- Seat for one drone motor at the end of an arm. It rests on two clamp blocks that grip the arm tube.
- Datum: motor axis, x along the arm.
- Clamp blocks: centred at x ±21.5, each 7 mm long and 27 wide. M2.5 screws at y ±10; locating pegs 2 mm wide and 1 high at y ±2.8.
- Motor: round foot of 30 mm, M3 threads 4.5 mm deep at (±12.5, 0) and (0, ±9.5). Its lower bearing and shaft end sit in a 9 mm bore at the centre, which must stay clear.
- Loads: 21 N upward pull and 0.37 N m of torque at full throttle, with vibration.
- Weight at the arm's end counts. Outdoors, dry. 3,000 a year.

This is a short bridge between two clamps, 43 mm apart, with a motor pulling at its middle. I rout it from 2 mm phenolic laminate. At that thickness a stock M3 × 6 screw enters the motor by 4 mm and stays short of the thread's 4.5 mm end.

The plate is 52 × 28 mm, enough to cover both clamp blocks. The motor's 30 mm foot is wider than that, so the middle swells to a 32 mm circle, blended with 10 mm radii.

The weakest section is across the centre. After the 9 mm opening and two 3.4 mm screw holes, 16 mm of width remains. There 21 N × 43/4 = 226 N mm gives about 21 MPa, low for this laminate. The clamp pegs enter blind holes 1.2 mm deep, over the blocks, where the plate hardly bends.

The model, in build123d:

```python
"""Motor plate. Its inner face, with the pegs' holes, is up."""

from build123d import *

SHEET = 2
M25_CLEAR = 2.7
M3_CLEAR = 3.4
CLAMP_WIDE = 27
CLAMP_PITCH = 20
PEG_D = 2
PEG_PITCH = 5.6
PEG_HOLE = 1.2
POD_CLAMP, POD_LENGTH, POD_BULGE = 21.5, 52, 32
MOTOR_HOLES = [(-12.5, 0), (12.5, 0), (0, -9.5), (0, 9.5)]  # 19 x 25 cross, M3
BEARING_D = 9


def pair(pitch):
    return (-pitch / 2, pitch / 2)


POD_PEGS = [(x, y) for x in pair(2 * POD_CLAMP) for y in pair(PEG_PITCH)]
POD_SCREWS = [(x, y) for x in pair(2 * POD_CLAMP) for y in pair(CLAMP_PITCH)]

with BuildPart() as plate:
    with BuildSketch() as outline:
        RectangleRounded(POD_LENGTH, CLAMP_WIDE + 1, 3)
        Circle(POD_BULGE / 2)
        fillet([v for v in outline.vertices() if abs(v.X) < POD_BULGE / 3 and abs(v.Y) > 1], 10)
        with Locations(*POD_SCREWS):
            Circle(M25_CLEAR / 2, mode=Mode.SUBTRACT)
        with Locations(*MOTOR_HOLES):
            Circle(M3_CLEAR / 2, mode=Mode.SUBTRACT)
        Circle(BEARING_D / 2, mode=Mode.SUBTRACT)
    extrude(amount=SHEET)
    with Locations(Plane.XY.offset(SHEET)), Locations(*POD_PEGS):
        Hole(PEG_D / 2, PEG_HOLE)

result = plate.part
```
